The elbow motor of a robot arm stands between two link tubes. One collar joins each end of the motor to its tube, and a single design should serve both. Measure from the motor's axis and its end face, with x towards the tube.

1. Motor face: a 50 mm pilot 2.5 high, eight M6 on a 70 mm circle from 22.5°, and a 6 mm dowel at x = −35.
2. Tube: 120 × 80 outside, with a mouth of 109 × 69, 36 deep. It ends at x = 80, with its middle at height 40. M6 screws enter both its sides at x = 95, heights 17 and 63.
3. A cable bundle 20 mm thick comes out of the motor's axis, coils once at radius 42, with 10 mm to open, and enters the tube in a 36 mm rubber insert.
4. M4 threads for two connectors, 39 to each side of the axis, and one for an earth tag.
5. Load: 513 N m of tilt at the motor, 633 N m at the tube's end.
6. Four a year.

The collar has to turn a round bolted face into a rectangular plug, and leave a cable room between them. At four a year it is milled from a block of 6061-T6.

It is an open bowl, 164 mm outside and 126 inside. The coil at radius 42 reaches 52, so 11 mm are left for it to open. The open side also lets a key reach the motor's screws. The floor is 14 mm thick; each M6 in it carries about 4 × 513/(8 × 0.07) = 3.7 kN.

The tongue is 108.9 × 68.9 mm and 32 long, a sliding fit in the tube's mouth, with threads 17 mm deep in its sides. A 36 mm duct through it grips the rubber insert. The body ends at the tube's 120 mm width, with 12 mm radii where it meets the round. The earth tag has its own shallow spot face, which can be kept free of paint.

The model, in CadQuery:

```python
"""Elbow collar."""

import math
import cadquery as cq

PITCH, TAP_DRILL, THREAD = 1, 5, 6
CLEARANCE = 6.6
SLIDE_IN_PLAY = 0.1
SKIM = 0.5
LEAD_IN, EDGE = 0.5, 1
DOWEL_SLIP = 6.1
MOTOR_SCREWS = 8
SCREW_START = 22.5
MOTOR_BORE = 36
PILOT_D = 50
TUBE_W = 120
TUBE_H = 80
TUBE_WALL = 6
MOUTH_W = TUBE_W - 2 * (TUBE_WALL - SKIM)
MOUTH_H = TUBE_H - 2 * (TUBE_WALL - SKIM)
TONGUE_W, TONGUE_H, TONGUE_R = MOUTH_W - SLIDE_IN_PLAY, MOUTH_H - SLIDE_IN_PLAY, 6.5
SIDE_SCREW_SPAN, SIDE_THREAD = 46, 17
FLOOR_T = 14
COLLAR_D, COLLAR_BORE, FACE, TONGUE, SCREW_X = 164, 126, 80, 32, 95
OUTPUT_PCD = 70
EARTH_R, EARTH_ANGLE, EARTH_SPOT = 52, 35, (12, 0.5)  # on the floor of each elbow collar, on a spot face that is masked from the paint
PLUG_FOOT_Y = 39
NECK_R = 12


def polar(r, angle):
    return r * math.cos(math.radians(angle)), r * math.sin(math.radians(angle))


EARTH_AT, PLUG_FEET = polar(EARTH_R, EARTH_ANGLE), [(0, PLUG_FOOT_Y), (0, -PLUG_FOOT_Y)]

# round collar with a square neck
neck_x = math.sqrt((COLLAR_D / 2) ** 2 - (TUBE_W / 2) ** 2)
collar = (
    cq.Workplane("XY")
    .moveTo(FACE, -TUBE_W / 2)
    .lineTo(FACE, TUBE_W / 2)
    .lineTo(neck_x, TUBE_W / 2)
    .threePointArc((-COLLAR_D / 2, 0), (neck_x, -TUBE_W / 2))
    .close()
    .extrude(TUBE_H)
    .edges("|Z").edges("<X")
    .fillet(NECK_R)
)

# tongue that slides into the tube
tongue = (
    cq.Workplane("YZ", origin=(FACE, 0, TUBE_H / 2))
    .rect(TONGUE_W, TONGUE_H)
    .extrude(TONGUE)
    .edges("|X").fillet(TONGUE_R)
    .faces(">X").edges().chamfer(EDGE)
)
piece = collar.union(tongue)

# bore, and the motor's pilot and dowel with their lead-ins
piece = (
    piece.faces(">Z").workplane(origin=(0, 0, 0))
    .hole(COLLAR_BORE, TUBE_H - FLOOR_T)
    .faces("<Z").workplane(origin=(0, 0, 0))
    .cskHole(PILOT_D, PILOT_D + 2 * LEAD_IN, 90, FLOOR_T)
    .faces("<Z").workplane(origin=(0, 0, 0))
    .pushPoints([(-OUTPUT_PCD / 2, 0)])
    .cskHole(DOWEL_SLIP, DOWEL_SLIP + 2 * LEAD_IN, 90, FLOOR_T)
)

# holes through the floor
floor = cq.Workplane("XY", origin=(0, 0, FLOOR_T))
piece = (
    piece.copyWorkplane(floor)
    .polarArray(OUTPUT_PCD / 2, SCREW_START, 360, MOTOR_SCREWS)
    .hole(CLEARANCE, FLOOR_T)
    .copyWorkplane(floor)
    .pushPoints(PLUG_FEET)
    .hole(4, FLOOR_T)
    .copyWorkplane(floor)
    .pushPoints([EARTH_AT])
    .cboreHole(4, *EARTH_SPOT, FLOOR_T)
)

# Blind threads, drilled three pitches deeper.
drilled = SIDE_THREAD + 3 * PITCH
tapped = (
    cq.Workplane("XY")
    .polyline([
        (0, 0),
        (THREAD / 2, 0),
        (THREAD / 2, -SIDE_THREAD),
        (TAP_DRILL / 2, -SIDE_THREAD),
        (TAP_DRILL / 2, -drilled),
        (0, -drilled - 0.3 * TAP_DRILL),
    ])
    .close()
    .revolve(360, (0, 0, 0), (0, 1, 0))
)
for s in (-1, 1):
    side_hole = tapped.translate((SCREW_X, TONGUE_W / 2, TUBE_H / 2 + s * SIDE_SCREW_SPAN / 2))
    piece = piece.cut(side_hole).cut(side_hole.mirror("XZ"))

# cable duct through the tongue into the bore
piece = (
    piece.faces(">X").workplane(origin=(0, 0, TUBE_H / 2))
    .hole(MOTOR_BORE, FACE + TONGUE - COLLAR_BORE / 2 + 5)
)

result = piece
```
